Background: a rubber disc seals four motor leads where they enter a robot's forearm. It only works when it is pressed into its seat and kept there.

What the pressing part meets, measured from the seat's centre:
- The rubber disc, 25 mm across, stands 1 mm proud of a milled floor and must end flush with it. It pushes back with about 300 N.
- The leads pass through the middle, within a 20 mm circle.
- Two M4 threads, 11 mm deep, lie 18 mm to either side.
- The floor is a recess of 47 × 27 mm with 5.5 mm corners.

It is opened only when a lead is changed. Fume and some damp get here. Make 400 a year.

Rubber pushes on a ring round the leads while the screws hold at the two ends, so the plate is a short beam with a hole in its middle. That hole is 20 mm, to clear the leads, and in a 26 mm wide plate it leaves two strips of 3 mm.

The moment there is 150 N × (18 − 7) mm = 1,650 N mm. At 3 mm thickness the strips see 1,650 / 9 = 183 MPa, and S235 yields at 235. A 2 mm plate would see 410 MPa and stay bent.

The outline is 46 × 26 mm with 5 mm corners, which leaves 0.5 mm all round in the recess. Two 4.5 mm holes take the M4 screws. They draw the plate down until it touches the floor, so the squeeze is always 1 mm, however hard the fitter pulls.

Everything is one laser cut. Tumbling takes off the burr that could nick a lead, and zinc keeps rust away.

CAD program (FreeCAD, mm):

```python
"""Lead seal plate."""

import FreeCAD as App
import Part
from FreeCAD import Vector

CLEARANCE = {3: 3.4, 4: 4.5, 5: 5.5, 6: 6.6, 8: 9, 10: 11, 16: 18}


def holes(places, d, depth):
    return [Part.makeCylinder(d / 2, depth + 2, Vector(x, y, -1)) for x, y in places]


INLET_D = 20
INLET_SCREWS = [(-18, 0), (18, 0)]
INLET_PLATE = (-23, 23, -13, 13, 5)
PLATE_T = 3

x0, x1, y0, y1, r = INLET_PLATE
plate = Part.makeBox(x1 - x0, y1 - y0, PLATE_T, Vector(x0, y0, 0))
plate = plate.makeFillet(r, [e for e in plate.Edges if e.BoundBox.ZLength > PLATE_T / 2])
plate = plate.cut(holes([(0, 0)], INLET_D, PLATE_T) + holes(INLET_SCREWS, CLEARANCE[4], PLATE_T))

result = plate
Part.show(result)
```
